This hollow shaft is the elbow of a ladling robot: it carries the forearm and turns it with up to 980 N m from a chain that pulls 17.9 kN. From the forearm's face, which has a 70 mm pilot bore, six M8 screws and two 10 mm dowels on a 102 mm circle, a loose stop arm rides at 14 to 26 mm and a seal runs at 27 to 37, both on 75 mm; two 60 × 95 × 23 taper rollers sit at 39 to 62 and 87 to 110, a keyed sprocket hub fills 110 to 174, with the chain at 158, and a self-locking M60 × 2 nut 174 to 185. Inside turns a 30 mm spindle on 25 × 47 × 12 ball bearings, two at the forearm end and one at 176 to 188, and a 6 mm setting pin enters 57 mm off the axis; 40 a year.

The chain pulls about 47 mm outside the nearer taper roller, where the keyseat begins. There the shaft sees 17.9 × 47 = 840 N m of bending, or about 60 MPa in the cut section. The torque of 980 N m adds up to 67 MPa of shear in the thin wall under the keyseat, which makes about 130 MPa together, against a yield point of at least 550 MPa. I turn it from quenched and tempered 42CrMo4, which takes that and the pressure of a single key, and needs no later hardening.

Behind the pilot, all steps fall away from the forearm end: a 136 × 14 mm flange, a 75 mm land for seal and stop arm, then 60 mm journals and the thread. Bearings and sprocket go on from one side, and one nut holds them. No spacer parts the inner rings of the taper rollers, so the nut also sets their preload, and is tightened only that far. Pilot, land and journals are ground in one holding, and both inner seats true to them, so the spindle runs true to the elbow.

The bore is 38 mm. It clears the spindle by 4 mm all round and leaves 4 mm of wall under the 7 mm deep keyseat. The rear inner seat is 0.3 mm deeper than its bearing, so the spindle places that bearing.

CAD program (CadQuery, mm):

```python
"""Elbow shaft. Its stations are measured from the robot's swivel axis, where the forearm's face lies at -535.
The solid's z = 0 is the pilot's end, 5 before that face; +x, where the key lies, points away from the forearm."""

import math
import cadquery as cq

PILOT, TIGHT = 0.04, 0.02  # play of a spigot in its bore; interference of a bearing or dowel that is pressed in
DOWEL_D = 10
PIN_SLIP = 6.03
BEARING_32012 = (60, 95, 23, 17.5)
BEARING_6005 = (25, 47, 12)
FOREARM_Y = -575
HUB_CUPS = (-473, -448)
ELBOW_FLANGE = 136
ELBOW_FLANGE_T = 14
ELBOW_PILOT = 70
ELBOW_LAND = 75
ELBOW_BORE = 38
ELBOW_END = -347
ELBOW_DATUM = (57, 30)  # radius, and angle from the forearm: a pin through head, shaft and hub sets the elbow's zero
HEAD_T = 80
HEAD_BACK = FOREARM_Y + HEAD_T / 2


def polar(r, angle):
    return r * math.cos(math.radians(angle)), r * math.sin(math.radians(angle))


def bolt_circle(count, diameter, first=0):
    return [polar(diameter / 2, first + 360 * k / count) for k in range(count)]


def profile(*corners, zero=0):
    """The half section of a round piece from (diameter, z) corners; a third number chamfers that corner."""
    spots, points = [cq.Vector(c[0] / 2, c[1] - zero) for c in corners], []
    for k, corner in enumerate(corners):
        if len(corner) == 3:
            points += [spots[k] + (spots[n % len(spots)] - spots[k]).normalized() * corner[2] for n in (k - 1, k + 1)]
        else:
            points.append(spots[k])
    return cq.Workplane("XZ").polyline(points).close()


def keyseat(key, zero=0):
    """The pocket for a parallel key in a shaft, on its +x side."""
    shaft, w, _, depth, length, middle = key
    return cq.Workplane("YZ", origin=(shaft / 2 - depth, 0, middle - zero)).slot2D(length, w, 90).extrude(depth + 1)


ELBOW_KEY = (BEARING_32012[0], 18, 11, 7, 56, -395.5)
HEAD_PCD = 102
HEAD_DOWELS = bolt_circle(2, HEAD_PCD, 90)
HEAD_SCREWS = bolt_circle(6, HEAD_PCD)
ELBOW_CONES = (HUB_CUPS[0] - BEARING_32012[2], HUB_CUPS[1] + BEARING_32012[2])
ELBOW_ZERO = HEAD_BACK - 5
SPINDLE_SHOULDERS = (ELBOW_ZERO + 2 * BEARING_6005[2], ELBOW_END - BEARING_6005[2])  # at the forearm end two bearings share the pull of the spindle's own chain


def flange_holes(points, d):
    return cq.Workplane("XY", origin=(0, 0, HEAD_BACK - ELBOW_ZERO)).pushPoints(points).circle(d / 2).extrude(ELBOW_FLANGE_T)


pilot, journal, bearing, back = ELBOW_PILOT - PILOT, BEARING_32012[0], BEARING_6005[1] - TIGHT, HEAD_BACK + ELBOW_FLANGE_T
floor = SPINDLE_SHOULDERS[1] - 0.3  # the spindle, not this seat, places the rear bearing
shaft = (
    profile((bearing, ELBOW_ZERO, 0.5), (pilot, ELBOW_ZERO, 1), (pilot, HEAD_BACK), (ELBOW_FLANGE, HEAD_BACK, 0.5), (ELBOW_FLANGE, back, 0.5), (ELBOW_LAND, back),
            (ELBOW_LAND, ELBOW_CONES[0], 1.5), (journal + TIGHT, ELBOW_CONES[0]), (journal + TIGHT, ELBOW_CONES[1]), (journal, ELBOW_CONES[1]),
            (journal, ELBOW_END, 1.5), (bearing, ELBOW_END, 0.5), (bearing, floor),
            (ELBOW_BORE, floor), (ELBOW_BORE, SPINDLE_SHOULDERS[0]), (bearing, SPINDLE_SHOULDERS[0]), zero=ELBOW_ZERO)
    .revolve(360, (0, 0), (0, 1))
    .cut(keyseat(ELBOW_KEY, ELBOW_ZERO))
    .cut(flange_holes(HEAD_SCREWS, 8))
    .cut(flange_holes(HEAD_DOWELS, DOWEL_D - TIGHT))
    .cut(flange_holes([polar(ELBOW_DATUM[0], 180 + ELBOW_DATUM[1])], PIN_SLIP))
)

result = shaft
```
